On a driverless truck, a screen box stands in front of a round steel mast, and leads pass from one to the other. They must not show or be within reach, and no water may get in on the way.
- Mast: 76 mm tube with 3 mm wall.
- Box: its 4 mm steel back has its rear face 18 mm in front of the mast's nearest point.
- Leads: 6, 5 and 5 mm, drawn through one after another, each with a 10 mm plug.
- A rubber liner 2 mm thick will protect them from the edges.
- Mast and box back are welded together by a bracket, so this part carries no load.
- 150 a year.

The last lead decides the bore: its 10 mm plug has to pass beside a 6 and a 5 mm lead already in place. All three fit in 17 mm. With 2 mm of liner all round, that makes a 21 mm bore, and a 2 mm wall makes it a 25 mm tube.

Since nothing loads it, plain S235 tube sawn square is enough. It welds to both neighbours, and the two welds keep water out.

The length is 28 mm: 4 through the box's back, 18 across the gap and 6 into the mast. Those 6 mm pass the 3 mm wall and allow for its curve, so a square cut does and the end needs no shaping to the round tube.

The part in build123d (millimetres):

```python
"""Cable sleeve, drawn upright; on the truck it lies level. z = 0 is its end in the box, flush with the front face of the 4 mm back (BOX_BACK), and z runs toward the mast."""

import math
from functools import cache
from build123d import *

MAST_Y = 362
MAST_D = 76
BOX_BACK = 302
SLEEVE_D = 25


def face_of(edges):
    face = Face(Wire(edges))
    return face if face.normal_at().Z > 0 else -face


def outline(*points):
    """A polygon; a third number rounds that corner."""
    runs = []
    for before, here, after in zip(points[-1:] + points[:-1], points, points[1:] + points[:1]):
        p = Vector(*here[:2])
        if len(here) < 3 or not here[2]:
            runs.append([p])
            continue
        a, b = ((Vector(*q[:2]) - p).normalized() for q in (before, after))
        half = math.acos(a.dot(b)) / 2
        reach = here[2] / math.tan(half)
        runs.append([p + a * reach, p + (a + b).normalized() * (here[2] / math.sin(half) - here[2]), p + b * reach])
    arcs = [Edge.make_three_point_arc(*run) for run in runs if len(run) == 3]
    return face_of(arcs + [Edge.make_line(a[-1], b[0]) for a, b in zip(runs, runs[1:] + runs[:1]) if (a[-1] - b[0]).length > 1e-6])


def turned(*points, at=Location(), mode=Mode.ADD):
    """A profile (r, z) revolved about z; a third number chamfers that corner."""
    profile = []
    for before, here, after in zip(points[-1:] + points[:-1], points, points[1:] + points[:1]):
        p = Vector(*here[:2])
        profile += [tuple(p + (Vector(*q[:2]) - p).normalized() * here[2])[:2] for q in (before, after)] if len(here) > 2 else [here]
    add(at * Solid.revolve(Plane.XZ * outline(*profile), 360, Axis.Z), mode=mode)


def ring(bore, d, low, top, edge=0, at=Location(), mode=Mode.ADD):
    rim = (edge,) if edge else ()
    turned((bore / 2, low), (d / 2, low, *rim), (d / 2, top, *rim), (bore / 2, top), at=at, mode=mode)


SLEEVE_L = MAST_Y - MAST_D / 2 + 6 - BOX_BACK


@cache
def make_cable_sleeve():
    with BuildPart() as sleeve:
        ring(SLEEVE_D - 4, SLEEVE_D, 0, SLEEVE_L)
    return sleeve.part


result = make_cable_sleeve()
```
